- Keeps leads away from a moving rope where it rises past an upright electrics plate in a tower.
- Datum: the plate's centreline on its rear face; heights from the floor.
- Rope: 4 mm, 31 mm behind the plate, running at up to 6.5 m/s. It wanders up to 28 mm from the centreline.
- Electrical units stand on the plate on both sides, the nearest 65 mm from the centreline. They begin at 790 mm, and the plate ends at 1400.
- The plate has M4 clinch nuts 48 mm each side, at heights of 850 and 1340.
- Bundles of leads cross behind the rope at 940, 1050, 1130 and 1330. Each is held by a clip whose M4 screw sits 16 mm higher.
- Load: only the pull of the leads. Dry indoor air.
- One per machine, 150 a year.

The rope needs a closed channel, and the leads need something to be clipped to. A hat section does both: the plate is its fourth side, its back carries the clips, and its flanges take the screws. It is 1.5 mm galvanised DX51D, laser-cut flat and folded four times. The zinc is already on the sheet, so it needs no coating.

- Inside it is 72 mm wide. The rope's edge wanders to 30 mm from the centreline, which leaves at least 6 mm on each side.
- It is 60 mm deep, so the rope runs near the middle, with about 25 mm to the back where the screws' ends come through.
- The flanges end 56 mm from the centreline, 9 mm short of the nearest unit.
- It runs from 790 to 1400 mm, the full height of the units.
- Four 4.5 mm holes meet the plate's nuts.
- Four 5.4 mm holes in the back take clinch nuts, since nobody can hold a loose nut inside the closed channel.

CAD program (CadQuery, mm):

```python
"""Rope duct. Shuts the rising rope in where it passes the electrics; leads cross in clips on its back. Its flanges lie on y = 0."""

import cadquery as cq

CLEAR = {3: 3.4, 4: 4.5, 5: 5.5, 6: 6.6, 8: 9, 10: 11, 12: 13.5}  # clearance holes by thread

CLINCH_HOLE = 5.4
CLIP_TAB = 16
DUCT_HALF, DUCT_DEPTH, DUCT_T, DUCT_FLANGE, DUCT_Z, DUCT_CLIPS_Z = 36, 60, 1.5, 56, (790, 1400), (940, 1050, 1130, 1330)


def upright_edges(*spots):
    """Picks the upright edges at (x, y), on both sides of the middle."""
    return lambda e: any(
        abs(abs(e.Center().x) - x) < 0.01 and abs(e.Center().y - y) < 0.01 for x, y in spots
    )


side, back, bend = DUCT_HALF + DUCT_T, DUCT_DEPTH - DUCT_T, 1.5 * DUCT_T
half = [
    (DUCT_HALF, back),
    (DUCT_HALF, 0),
    (DUCT_FLANGE, 0),
    (DUCT_FLANGE, DUCT_T),
    (side, DUCT_T),
    (side, DUCT_DEPTH),
]

part = (
    cq.Workplane("XY", origin=(0, 0, DUCT_Z[0]))
    .polyline(half + [(-x, y) for x, y in half[::-1]])
    .close()
    .extrude(DUCT_Z[1] - DUCT_Z[0])
)
part = (
    part.edges("|Z")
    .filter(upright_edges((side, DUCT_T), (DUCT_HALF, back)))
    .fillet(bend - DUCT_T / 2)
)
part = (
    part.edges("|Z")
    .filter(upright_edges((DUCT_HALF, 0), (side, DUCT_DEPTH)))
    .fillet(bend + DUCT_T / 2)
)

part = (
    part.copyWorkplane(cq.Workplane("XZ", origin=(0, DUCT_T, sum(DUCT_Z) / 2)))
    .rarray(2 * DUCT_FLANGE - 16, DUCT_Z[1] - DUCT_Z[0] - 120, 2, 2)
    .circle(CLEAR[4] / 2)
    .cutBlind(DUCT_T)
)
part = (
    part.copyWorkplane(cq.Workplane("XZ", origin=(0, DUCT_DEPTH, 0)))
    .pushPoints([(0, z + CLIP_TAB) for z in DUCT_CLIPS_Z])
    .circle(CLINCH_HOLE / 2)
    .cutBlind(DUCT_T)
)

result = part
```
